- Purpose: the end stop that takes the thrust of a small drive shaft in a robot hand. Six drives in each hand use it, so 3,600 are needed a year.
- Shaft end: hardened steel, 2.99 mm in diameter, ground to a dome of 20 mm radius.
- Seat: a flat-bottomed bore in aluminium, 4.5 mm in diameter and 4.6 mm deep. A bush 3 mm long is pressed in after the pad and fills the mouth.
- Load: up to 1,080 N, standing still, when someone pulls on a straight finger; far less while turning.
- The stack of parts is shimmed to 0.04 mm of end play, so thickness must repeat well.
- Greased.

A dome of 20 mm radius pressed on a flat with 1,080 N gives a contact pressure of about 1,900 MPa. Aluminium would dent at once, so the pad is bearing steel, hardened right through.

It also spreads the load. Its flat back is 3.7 mm across inside the chamfer, so the aluminium sees 1,080/10.75 = 100 MPa, which 6061-T6 carries.

The shape is a plain disc, 4.3 mm in diameter and 1.5 mm thick. It drops into the 4.5 mm bore without pressing, and leaves 0.1 mm to a 3 mm bush pressed in flush, which must go no deeper, so as not to clamp it askew. Wrapped bushes may come 0.25 mm over length, though, and the longest would meet the pad 0.15 mm before it is flush. So each bush is gauged, and any over 3 mm is faced back to 3 mm before it is pressed in. A 0.3 mm chamfer goes to the floor of the seat and clears the corner that the tool leaves there.

The discs are parted off bar, hardened, and ground on both faces. Grinding gives the even thickness that keeps the range of shims small.

The part in CadQuery (millimetres):

```python
"""Thrust pad. Its chamfer goes to the floor of the seat."""

import cadquery as cq

LEAD_IN = 0.3
THRUST_PAD_D = 4.3
THRUST_PAD_T = 1.5

result = (
    cq.Workplane("XY")
    .circle(THRUST_PAD_D / 2)
    .extrude(THRUST_PAD_T)
    .faces(">Z")
    .edges()
    .chamfer(LEAD_IN)
)
```
